A raised trim bead in the accent colour goes round the foot of a serving robot's neck. You have the front half; the rear half meets it at the torso's seam, which passes through the neck's axis.

It lies on the painted ABS torso, which is curved both ways. The neck is a cylinder of 56 mm radius above a height of 1301 mm. Below that, the surface is this far from the neck's axis:
- in front: 57 mm at height 1283, 59 at 1274, 67 at 1258 and 94 at 1232;
- at the sides: 74 mm at 1283 and 120 at 1274.

The bead should look like an even ring from above and stand proud enough to read as a collar from across a room. It carries no load but gets wiped daily, and cloth may catch on it. No fixings may be seen. Quantity: 200 a year.

To look round from above, the bead keeps 73 mm from the neck's axis all the way. On this torso that is no flat ring: it runs at about 1283 mm at the sides and dips by some 30 mm in front. Strip or bent rod would have to be forced into that line and would spring off the glue.

So it is sintered in PA12 to its exact shape and painted. For 200 small pieces a year this avoids a mould with a curved parting.

The section is a 14 mm circle whose centre lies 1 mm under the torso's skin. The bead therefore stands 6 mm proud, with a rounded top that a cloth slides over. Its underside is the torso's own surface with a 0.1 mm gap for adhesive, so it finds its place by itself. The end faces stop 0.3 mm short of the seam, to leave the rear half room.

CAD program (CadQuery, mm):

```python
"""Collar front. z is the height; the neck's axis stands at x = 0, y = -20, and the front faces -y."""

import math
import cadquery as cq

SHELL_DRAFT = 3
WAIST_Z = 900
TORSO_SEAM = -20
NECK_R = 56
NECK_TOP = 1341
TORSO = [(WAIST_Z + 0.5, 134, -125, 88, 2.4, 2.95), (920, 133, -124, 85, 2.4, 2.75), (975, 121, -124, 73, 2.6, 2.5), (1030, 130, -136, 74, 2.9, 2.8),
         (1090, 143, -159, 80, 3.2, 3.2), (1145, 149, -171, 86, 3.4, 3.6), (1195, 150, -154, 90, 3.2, 3.8), (1232, 150, -114, 89, 2.8, 3.8),
         (1258, 145, -87, 82, 2.4, 3.4), (1274, 120, -79, 64, 2.1, 2.7), (1283, 74, -77, 44, 2.0, 2.1),
         (1301, NECK_R, TORSO_SEAM - NECK_R, TORSO_SEAM + NECK_R, 2.0, 2.0), (NECK_TOP, NECK_R, TORSO_SEAM - NECK_R, TORSO_SEAM + NECK_R, 2.0, 2.0)]
COLLAR_R, COLLAR_W, COLLAR_T = 73, 14, 6


def blend(rows, along):
    """The row at a fraction along a table, on curves that pass through its rows and never overshoot them."""
    steps = [math.hypot(b[0] - a[0], max(abs(v - u) for u, v in zip(a[1:4], b[1:4]))) for a, b in zip(rows, rows[1:])]
    rates = [[(v - u) / h for u, v in zip(a, b)] for a, b, h in zip(rows, rows[1:], steps)]
    slopes = [rates[0], *([2 * p * q / (p + q) if p * q > 0 else 0 for p, q in zip(a, b)] for a, b in zip(rates, rates[1:])), rates[-1]]
    s, k = along * sum(steps), 0
    while k < len(steps) - 1 and s > steps[k]:
        s, k = s - steps[k], k + 1
    t, h = s / steps[k], steps[k]
    if not 0 <= t <= 1:
        return [a + rate * s for a, rate in zip(rows[k], rates[k])]
    return [(1 + 2 * t) * (1 - t) ** 2 * a + t * (1 - t) ** 2 * h * p + t * t * (3 - 2 * t) * b + t * t * (t - 1) * h * q
            for a, b, p, q in zip(rows[k], rows[k + 1], slopes[k], slopes[k + 1])]


def fraction_at(rows, z):
    low, high = -0.1, 1.1
    for _ in range(30):
        middle = (low + high) / 2
        low, high = (middle, high) if blend(rows, middle)[0] < z else (low, middle)
    return low


def skin_point(shell, side, along, turn, inset=0.0, level=False):
    """A point of the front (side -1) or back (1) of a shell, inset under its surface; turn runs from 0 at the left seam to 180 at the right."""
    rows, seam, _ = shell

    def on_surface(along, turn):
        z, half, front, back, n_front, n_back = blend(rows, along)
        depth, n = (back - seam, n_back) if side > 0 else (seam - front, n_front)
        c, s = math.cos(math.radians(turn)), math.sin(math.radians(turn))
        r = (abs(c) ** n + max(s, 0) ** n) ** (-1 / n)
        return cq.Vector((half - depth * r * s * math.tan(math.radians(SHELL_DRAFT))) * r * c, seam + side * depth * r * s, z)

    across = on_surface(along, turn + 0.1) - on_surface(along, turn - 0.1)
    upward = on_surface(along + 0.001, turn) - on_surface(along - 0.001, turn)
    out = across.cross(upward).normalized() * side
    if level:
        out = cq.Vector(out.x, out.y, 0) * (1 / (1 - out.z ** 2))
    return on_surface(along, turn) - out * inset


def half_body(shell, side, inset=0.0, past=6):
    """Half of a shell, solid, inset under its surface. It runs past the seam and both ends, to be trimmed."""
    rows, _, sections = shell
    turns = [-past + (180 + 2 * past) * k / 26 for k in range(27)]
    start, end = fraction_at(rows, rows[0][0] - past), fraction_at(rows, rows[-1][0] + past)

    wires = []
    for k in range(sections + 1):
        along = start + (end - start) * k / sections
        points = [skin_point(shell, side, along, turn, inset, level=k in (0, sections)) for turn in turns]
        outer = cq.Edge.makeSpline(points, parameters=turns)
        wires.append(cq.Wire.assembleEdges([outer, cq.Edge.makeLine(outer.endPoint(), outer.startPoint())]))
    return cq.Solid.makeLoft(wires)


TORSO_SHELL = (TORSO, TORSO_SEAM, 48)

DOWN = cq.Vector(0, 0, -1)
side = -1

points = []
for turn in range(-15, 196, 15):
    low, high = 0.5, 1
    for _ in range(20):
        along = (low + high) / 2
        point = skin_point(TORSO_SHELL, side, along, turn)
        low, high = (along, high) if math.hypot(point.x, point.y - TORSO_SEAM) > COLLAR_R else (low, along)
    points.append(skin_point(TORSO_SHELL, side, along, turn, COLLAR_W / 2 - COLLAR_T))
path = cq.Edge.makeSpline(points)

circles = []
for k in range(29):
    tangent = path.tangentAt(k / 28)
    plane = cq.Plane(origin=path.positionAt(k / 28), xDir=DOWN - tangent * DOWN.dot(tangent), normal=tangent)
    circles.append(cq.Workplane(plane).circle(COLLAR_W / 2).val())

front = cq.Workplane("XZ", origin=(0, TORSO_SEAM + side * 0.3, 1270)).rect(400, 400).extrude(200)
bead = (
    cq.Workplane(obj=cq.Solid.makeLoft(circles))
    .intersect(front)
    .cut(cq.Workplane(obj=half_body(TORSO_SHELL, side, -0.1)))
)

result = bead
```
